We need the floor between a robot's chassis and its electronics body, 10 a year. Datum: chassis centre, x right, y back, in mm.

Below, it rests on two side plates with M3 threads at x ±59, y −70/0/70, and should cover the chassis top, ±62 wide, out to y ±170. Track belts run outside x ±64, 7.9 below the floor, or 3 with their tensioner at its highest.

Above stand four walls, their outer faces at x ±97 and y −141 and 163. Their M3 threads point down at (±80, −133.5), (±80, 155.5) and (±90.3, −110/30/132). Circuit boards stand on press-in standoffs for 4.2 holes: x ±45.5 with y −114.5/−65.5/−41.5/7.5, and x −57.5/73.5 with y 50.5/137.5.

Motor leads drop at x 10 to 36, y −54, and at x −36 to −10, y 42. Lifting puts 150 N upward on each end wall. Dry, indoors.

This is a flat piece with many holes, so I laser-cut it from 5052 sheet and drill it in a jig. At 2.5 mm it takes an M3 countersink, 1.7 mm deep, with some straight hole left below. Six screws enter from above into the chassis and ten from below into the walls. All lie flush, clear of the boards and the belts.

The outline is 194 mm wide under the walls. It narrows to 126 mm at both ends, where it only covers the chassis.

Three windows lie inside the rows of standoffs. The first, 78 × 132 mm, and the second, 108 × 30 mm, pass the motor leads. The third, 104 × 90 mm, saves 63 g. Bars of 6 and 8 mm remain between them. Window corners have a 6 mm radius, and the cut edges are broken by 0.3 mm on both faces so that they don't chafe the leads.

CAD program (build123d, mm):

```python
"""Floor plate."""

from collections import namedtuple
from build123d import *

UP = Vector(0, 0, 1)
BREAK = 0.3  # chamfer on the cut edges of plates that are too large to tumble
CLEARANCE = {2: 2.4, 3: 3.4, 4: 4.5, 5: 5.5, 6: 6.6}
SIDE_X = 56
SIDE_T = 6
SIDE_HALF = 165
FLOOR_Z = 107.5
END_T = 5
CHASSIS_X, CHASSIS_Y, SIDE_MID = SIDE_X + SIDE_T, SIDE_HALF + END_T, SIDE_X + SIDE_T / 2
BODY_X = 97
BODY_FRONT = -141
BODY_REAR = 163
WALL_Z = 110
END_WALL_T = 15
LID_SCREW_X = 90.3
FLOOR_WINDOWS = [(0, -57, 78, 132), (0, 30, 108, 30), (0, 98, 104, 90)]
BOARD_Z = FLOOR_Z + 8
BOARD_MARGIN = 4.5
DRIVER_BOARD, DRIVERS = (100, 58), {"front": Pos(0, -90, BOARD_Z) * Rot(0, 0, 180), "rear": Pos(0, -17, BOARD_Z)}
CONTROL_BOARD, CONTROL = (140, 96), Pos(8, 94, BOARD_Z)


def at(origin, z_dir=UP, x_dir=None):
    return Location(Plane(origin=origin, x_dir=x_dir, z_dir=z_dir))


def corners(u, v):
    return [(a * u, b * v) for a in (-1, 1) for b in (-1, 1)]


def level(points, z):
    return [(x, y, z) for x, y in points]


def board_screws(size):
    return corners(size[0] / 2 - BOARD_MARGIN, size[1] / 2 - BOARD_MARGIN)


Drilling = namedtuple("Drilling", "at along d depth tap thread sink ream", defaults=(0, 0, 0, False))


def plain(d, points, depth, along=-UP):
    return [Drilling(Vector(p), along, d, depth) for p in points]


def clear(size, points, depth, along=-UP):
    return plain(CLEARANCE[size], points, depth, along)


def sunk(size, points, depth, along=-UP):
    return [h._replace(sink=round(2.24 * size, 2)) for h in clear(size, points, depth, along)]


def moved(place, holes):
    turn = Location((0, 0, 0), place.orientation)
    return [h._replace(at=(place * Pos(h.at)).position, along=(turn * Pos(h.along)).position) for h in holes]


def within(place, holes):
    return moved(place.inverse(), holes)


def drill(holes):
    """Cuts the holes from the part in hand; a thread stands at its major diameter."""
    tools = []
    for h in holes:
        r = (h.tap or h.d) / 2
        mouth = [(h.sink / 2, 0), (r, h.sink / 2 - r)] if h.sink else [(r, 0)]
        core = [(r, h.thread), (h.d / 2, h.thread)] if h.tap else []
        section = [(0, 0), *mouth, *core, (h.d / 2, h.depth), (0, h.depth)]
        face = Face(Wire.make_polygon([(a, 0, b) for a, b in section]))
        tools.append(Solid.revolve(face, 360, Axis.Z).moved(at(h.at, h.along)))
    add(tools, mode=Mode.SUBTRACT)


def outline(points, radius=1):
    """A polygon with round corners; a point's third number is a radius of its own."""
    with BuildSketch(mode=Mode.PRIVATE) as sketch:
        Polygon(*[p[:2] for p in points], align=None)
        for p in points:
            if r := p[2] if len(p) > 2 else radius:
                fillet(sketch.vertices().sort_by_distance((*p[:2], 0))[0], r)
    face = sketch.sketch.face()
    return face if face.normal_at().Z > 0 else -face


def panel(x0, x1, y0, y1, radius=1):
    return outline([(x0, y0), (x1, y0), (x1, y1), (x0, y1)], radius)


def centred(size, radius=1, x=0, y=0):
    return panel(x - size[0] / 2, x + size[0] / 2, y - size[1] / 2, y + size[1] / 2, radius)


def both_sides(points):
    """A symmetric outline from its half on +x."""
    return [*points, *[(-p[0], *p[1:]) for p in reversed(points)]]


def layer(face, z0, z1, mode=Mode.ADD):
    """Adds or cuts the outline between two heights."""
    extrude(face.moved(Pos(0, 0, z0)), z1 - z0, dir=UP, mode=mode)


def skin_edges(part):
    """The edges of a flat piece's two faces."""
    levels = part.edges().group_by(Axis.Z)
    return levels[0] + levels[-1]


HALVES = {"right": Location(), "left": Rot(0, 0, 180)}
FLOOR = Pos(0, 0, FLOOR_Z)
DECK_SCREWS = sunk(3, [(SIDE_MID, y, WALL_Z) for y in (-70, 0, 70)], WALL_Z - FLOOR_Z)
WALL_FEET = {"front": [(x, BODY_FRONT + END_WALL_T / 2) for x in (-80, 80)], "rear": [(x, BODY_REAR - END_WALL_T / 2) for x in (-80, 80)],
             "left": [(-LID_SCREW_X, y) for y in (-110, 30, 132)], "right": [(LID_SCREW_X, y) for y in (-110, 30, 132)]}
WALL_SCREWS = {wall: sunk(3, level(points, FLOOR_Z), WALL_Z - FLOOR_Z, UP) for wall, points in WALL_FEET.items()}
BOARDS = [*(("Driver board", DRIVER_BOARD, place) for place in DRIVERS.values()), ("Control board", CONTROL_BOARD, CONTROL)]
STANDOFFS = [tuple((place * Pos(*point)).position)[:2] for _, size, place in BOARDS for point in board_screws(size)]


def both_halves(holes):
    return [h for half in HALVES.values() for h in moved(half, holes)]


FLOOR_HOLES = within(FLOOR, [*both_halves(DECK_SCREWS), *sum(WALL_SCREWS.values(), []), *plain(4.2, level(STANDOFFS, WALL_Z), WALL_Z - FLOOR_Z)])
FLOOR_T, TONGUE = WALL_Z - FLOOR_Z, CHASSIS_X + 1
FLOOR_OUTLINE = outline(both_sides([(TONGUE, -CHASSIS_Y), (TONGUE, BODY_FRONT), (BODY_X, BODY_FRONT), (BODY_X, BODY_REAR), (TONGUE, BODY_REAR), (TONGUE, CHASSIS_Y)]), 1.5)
FLOOR_OPENINGS = [centred(size, 6, x, y) for x, y, *size in FLOOR_WINDOWS]

with BuildPart() as part:
    layer(FLOOR_OUTLINE, 0, FLOOR_T)
    for opening in FLOOR_OPENINGS:
        layer(opening, 0, FLOOR_T, Mode.SUBTRACT)
    chamfer(skin_edges(part), BREAK)
    drill(FLOOR_HOLES)

result = part.part
```
